One upright of a small glazed cupboard door, on the hinge side. The same part must serve left and right doors. Positions are from the door's outer edge and from either end.

- Door 443 high. Its cross rails, 56 x 16, butt against the inner edge at both ends, each on two 8 x 30 dowels at 15 and 37 from the end, at mid-thickness.
- Two bought hinge cups, 35 across and 11.5 deep: centres 23.5 from the outer edge, 100 from the ends. Screws 48 apart, 29.5 from the edge.
- A 4 mm pane, 345 high, lies centred from behind. It laps the stile by 7 with 1 mm of room, and sits 2 below the back face.
- The door weighs 1.9 kg and pulls about 13 N on its upper hinge.
- Steamy kitchen.
- 10,000 a year, one per door.

The cup and the pane both cut into the same back face, and they set the width. The cup's bore, 35.3 for a slip fit, ends 41 mm from the outer edge. At 62 mm wide, with a rebate 8 mm wide, 13 mm of solid board stays between them.

Thickness follows the rails, 16 mm. The cup bore is 12.5 deep and leaves 3.5 mm at the front. MDF is enough for a 13 N pull, and it takes the rebate and eased edges under one coat. Ordinary MDF swells at its cut edges in steam, so the board must be the moisture-resistant grade, coated on the back and in the rebate too.

The rebate is 6 deep, so the 4 mm glass sits 2 mm below the back. It stops 48 mm from each end and clears the inner dowel hole by 7 mm; its corners keep the cutter's 3 mm radius. The dowel holes are 8.1 across and 16 deep, which leaves room for glue.

All holes are symmetrical about mid-height, so the stile turned end for end fits the opposite door.

The model, in OpenSCAD:

```openscad
/*
Hinge stile of a right door, seen from the front.

The origin is the middle of the back face: x runs towards the door's outer edge, y out of the back, z up.
*/

$fn = 96;

HEIGHT = 1803;
SIDE = 22;
BOARD = 16;
EASE = 1;  // chamfer round the front and back faces
GAP = 3;  // round the doors
MID_GAP = 2;  // between the two of a pair
HUTCH_W = 748;
HUTCH_IN = HUTCH_W - 2 * SIDE;
HUTCH_TOP = HEIGHT - BOARD;
RAIL_H = 76;
FRONT_RAIL_Z = 1246;
FLOOR_Z = FRONT_RAIL_Z + RAIL_H - BOARD;  // the cupboard floor lies flush with the front rail
CROWN_Z = HUTCH_TOP - BOARD;
GLAZED_W = (HUTCH_IN - MID_GAP) / 2 - GAP;
GLAZED_H = CROWN_Z - FLOOR_Z - BOARD - 2 * GAP;
STILE_W = 62;
DOOR_RAIL_W = 56;
LIGHT_W = GLAZED_W - 2 * STILE_W;
LIGHT_H = GLAZED_H - 2 * DOOR_RAIL_W;
REBATE = 8;
REBATE_DEPTH = 6;
REBATE_R = 3;
FRAME_DOWELS = [15, 37];  // from the door's top and bottom edges
HINGE_INSET = 100;  // from the door's top and bottom
DOWEL_GLUED = 8.1;
CUP_BORE = 35.3;  // a routed slip fit for the standard 35 mm hinge cup
CUP_BORE_DEPTH = 12.5;
PILOT = 2.5;
PILOT_DEPTH = 13;
WOOD_DOWEL_L = 30;  // length
CONCEALED_HINGE_CUP = 35;  // cup diameter, bored in the door
CONCEALED_HINGE_SY = 48;  // cup screws, apart
CONCEALED_HINGE_SZ = 6;  // cup screws, from the cup's middle, away from the door's edge
CONCEALED_HINGE_EDGE = 9;  // cup's rim from the cabinet side's inner face, into the opening (minus: over the side's edge)

CUP_Z = CONCEALED_HINGE_EDGE + CONCEALED_HINGE_CUP / 2;
GLAZED_X = (MID_GAP + GLAZED_W) / 2;  // door's middle, from the cupboard's
STILE_X = (GLAZED_W - STILE_W) / 2;  // stile's middle, from the door's
CUP_X = HUTCH_IN / 2 - CUP_Z - GLAZED_X - STILE_X;

STILE_DOWELS = [for (k = [-1, 1], z = FRAME_DOWELS) [-BOARD / 2, k * (GLAZED_H / 2 - z)]];
CUPS = [for (k = [-1, 1]) [CUP_X, k * (GLAZED_H / 2 - HINGE_INSET)]];
CUP_SCREWS = [for (c = CUPS, k = [-1, 1]) [c[0] - CONCEALED_HINGE_SZ, c[1] + k * CONCEALED_HINGE_SY / 2]];

EPS = 0.01;  // cutters' overlap

module door_board(width, height) {
    translate([0, -BOARD / 2, 0])
        hull() {
            cube([width, BOARD - 2 * EASE, height], center = true);
            cube([width - 2 * EASE, BOARD, height - 2 * EASE], center = true);
        }
}

module glass_rebate() {
    translate([0, EPS, 0])
        rotate([90, 0, 0])
            linear_extrude(REBATE_DEPTH + EPS)
                offset(r = REBATE_R)
                    offset(delta = -REBATE_R)
                        square([LIGHT_W + 2 * REBATE, LIGHT_H + 2 * REBATE], center = true);
}

module dowel_holes() {
    for (p = STILE_DOWELS)
        translate([-STILE_W / 2 - EPS, p[0], p[1]])
            rotate([0, 90, 0])
                cylinder(d = DOWEL_GLUED, h = WOOD_DOWEL_L / 2 + 1 + EPS);
}

// bored into the back face at [x, z] points
module back_holes(points, d, depth) {
    for (p = points)
        translate([p[0], EPS, p[1]])
            rotate([90, 0, 0])
                cylinder(d = d, h = depth + EPS);
}

difference() {
    door_board(STILE_W, GLAZED_H);
    translate([-STILE_X, 0, 0]) glass_rebate();
    dowel_holes();
    back_holes(CUPS, CUP_BORE, CUP_BORE_DEPTH);
    back_holes(CUP_SCREWS, PILOT, PILOT_DEPTH);
}
```
